- Turns with a hand dial and lifts a mower's cutting deck: 300° clockwise, seen from above, must raise a follower 20.9 mm evenly, in eleven settings.
- Datum: the dial's upright axis; heights from the lawn.
- Drive: shaft with a 7 mm square end, from z 140 up, 13 mm long.
- Bearing: 16.4 mm bore, z 119 to 136, with a flat face on top.
- Follower: an acetal shoe 12 mm long with a 5.4 mm slot, astride the cam at radius 28. Its sole is at z 159.5 in the middle setting; it presses down with about 31 N and may lift off.
- Fixed stop: opposite the follower, 11 mm wide, its face at radius 34.3, top z 139.5.
- A ball plunger in that stop, at z 134: 3.5 mm ball, 1 mm out, 7 to 14 N.
- Above z 145 everything passes a 68 mm hole.
- Runs dry, without grease. 100,000 a year.

Dry sliding under 31 N suits acetal, and a mould gives the helix at no extra cost. The shoe is acetal too, a pair that rubs harder than acetal on steel and may squeak, but slow turns by hand wear it little.

The ramp is an upright wall at radius 28, 3.9 mm thick at the foot and 2.7 mm at its highest crest, so the shoe's slot straddles it freely. It climbs 25 mm a turn. That slope is 25 / (2π x 28) = 0.14, or 8°, so lifting takes up to about 0.5 Nm at the ramp, with friction of 0.4 for dry acetal on acetal. The ramp runs 20° past each end setting, because the shoe covers 12° to either side.

The disc has a 34 mm radius and a rim hanging down to z 130. Eleven V notches in the rim, 30° apart, take the ball. A 42° lug meets the fixed stop at ±150°.

Below, a 9.5 mm long journal, 16.2 mm across at the top, runs in the bore. Above, a 15 mm hub with a square socket takes the shaft, and five ribs tie it to the disc.

CAD program (CadQuery, mm):

```python
"""Height cam. Its origin lies on the lawn, under the dial. A helical ramp carries the follower; clockwise is higher."""

import math
import cadquery as cq

WALL = 3
DRAFT = 1
SEAT = 9.5  # length of the journal
DIAL_Y = -80
LIFT, LIFT_STEP, DIAL_STEP = 25, 5, 30  # 30 to 80 mm in eleven steps
PIVOT_Y = -32
PIVOT_Z = 165
ARM = 115
FOLLOWER_SOLE = 5.5
CAM_R = 28
CAM_Z = 136
DETENT_R = 34
STOP_BLOCK = 5.5
SHAFT_SQUARE = 7
SQUARE_L = 13
SHAFT_Z = (140, 259)
STEPS = 2 * LIFT // LIFT_STEP + 1
DIAL_HALF = DIAL_STEP * (STEPS - 1) // 2
FOLLOWER_ARM = PIVOT_Y - DIAL_Y
CAM_LEAD = LIFT * FOLLOWER_ARM / ARM * 360 / DIAL_HALF
CAM_HUB_TOP = SHAFT_Z[0] + SQUARE_L - 0.5


def lean(height, draft=DRAFT):
    return abs(height) * math.tan(math.radians(draft))


def spun(points, angle=360):
    """A section of (radius, z) turned about the upright axis."""
    return cq.Workplane("XZ").polyline(points).close().revolve(angle, (0, 0, 0), (0, 1, 0))


def turned(body, angle):
    return body.rotate((0, 0, 0), (0, 0, 1), angle)


def lofted(sections):
    wires = [cq.Wire.makePolygon([cq.Vector(*p) for p in points], close=True) for points in sections]
    return cq.Workplane(obj=cq.Solid.makeLoft(wires, True))


def square_seat(mouth, floor):
    """For a square end of the dial's shaft."""
    side, radius, grow = SHAFT_SQUARE + 0.1, 0.2, lean(mouth - floor, 0.55)
    bottom = cq.Sketch().rect(side, side).vertices().fillet(radius)
    top = cq.Sketch().rect(side + 2 * grow, side + 2 * grow).vertices().fillet(radius + grow)
    return (
        cq.Workplane("XY", origin=(0, 0, floor))
        .placeSketch(bottom, top.moved(cq.Location(cq.Vector(0, 0, mouth - floor))))
        .loft(ruled=True)
    )


top, sweep_half = CAM_Z + WALL, DIAL_HALF + 20
foot, crest = (PIVOT_Z - FOLLOWER_SOLE + s * CAM_LEAD * sweep_half / 360 for s in (-1, 1))

ramp = spun([(CAM_R - 1.95, top - 1), (CAM_R + 1.95, top - 1), (CAM_R + 1.35, crest), (CAM_R - 1.35, crest)])
helix = cq.Wire.makeHelix(CAM_LEAD, crest - foot, CAM_R, center=cq.Vector(0, 0, foot))
above = (
    cq.Workplane("XZ")
    .polyline([(CAM_R - 4, foot), (CAM_R + 4, foot), (CAM_R + 4, crest + 1), (CAM_R - 4, crest + 1)])
    .close()
    .sweep(helix, isFrenet=True)
)
gap = (
    cq.Workplane("YZ", origin=(CAM_R - 4, 0, 0))
    .polyline([(-0.8, crest + 1), (-0.4, foot), (1, foot + 0.2), (1, crest + 1)])
    .close()
    .extrude(8)
)
ramp = ramp.cut(turned(above, -sweep_half)).cut(turned(gap, -sweep_half))

lug = 180 - DIAL_HALF - math.degrees(math.atan(STOP_BLOCK / (DETENT_R + 0.6))) - 0.1
cam = spun([(0, top), (DETENT_R, top), (DETENT_R - 0.1, CAM_Z - 6), (DETENT_R - 2.9, CAM_Z - 6), (DETENT_R - 3, CAM_Z), (8.1, CAM_Z), (7.95, CAM_Z - SEAT),
            (5.2, CAM_Z - SEAT), (5, CAM_Z + 1), (0, CAM_Z + 1)])
stop = spun([(DETENT_R - 1, CAM_Z), (DETENT_R + 4, CAM_Z), (DETENT_R + 4, top), (DETENT_R - 1, top)], 2 * lug)
cam = cam.union(turned(stop, -lug))

notch = lofted(
    [(DETENT_R - deep, 0, z), (DETENT_R + 0.5, -1.2 * (deep + 0.5), z), (DETENT_R + 0.5, 1.2 * (deep + 0.5), z)]
    for z, deep in ((CAM_Z - 6, 1.3), (CAM_Z - 0.05, 1.2))
)
for k in range(STEPS):  # a notch for each height
    cam = cam.cut(turned(notch, 180 - DIAL_HALF + k * DIAL_STEP))

cam = cam.union(ramp)
hub = cq.Workplane("XY", origin=(0, 0, top - 1)).circle(15 / 2).extrude(CAM_HUB_TOP - top + 1, taper=DRAFT)
cam = cam.union(hub)

sections = []
for x, z, inward in ((6.5, top + 9, 1), (CAM_R - 1, top + 0.6, -1)):
    less = lean(z - (top - 1), 0.6)
    tip = x + inward * less
    sections.append([(x, -1, top - 1), (x, 1, top - 1), (tip, 1 - less, z), (tip, less - 1, z)])
rib = lofted(sections)
for k in range(5):
    cam = cam.union(turned(rib, 360 / 5 * k))

cam = cam.cut(square_seat(CAM_HUB_TOP, SHAFT_Z[0]))

result = cam
```
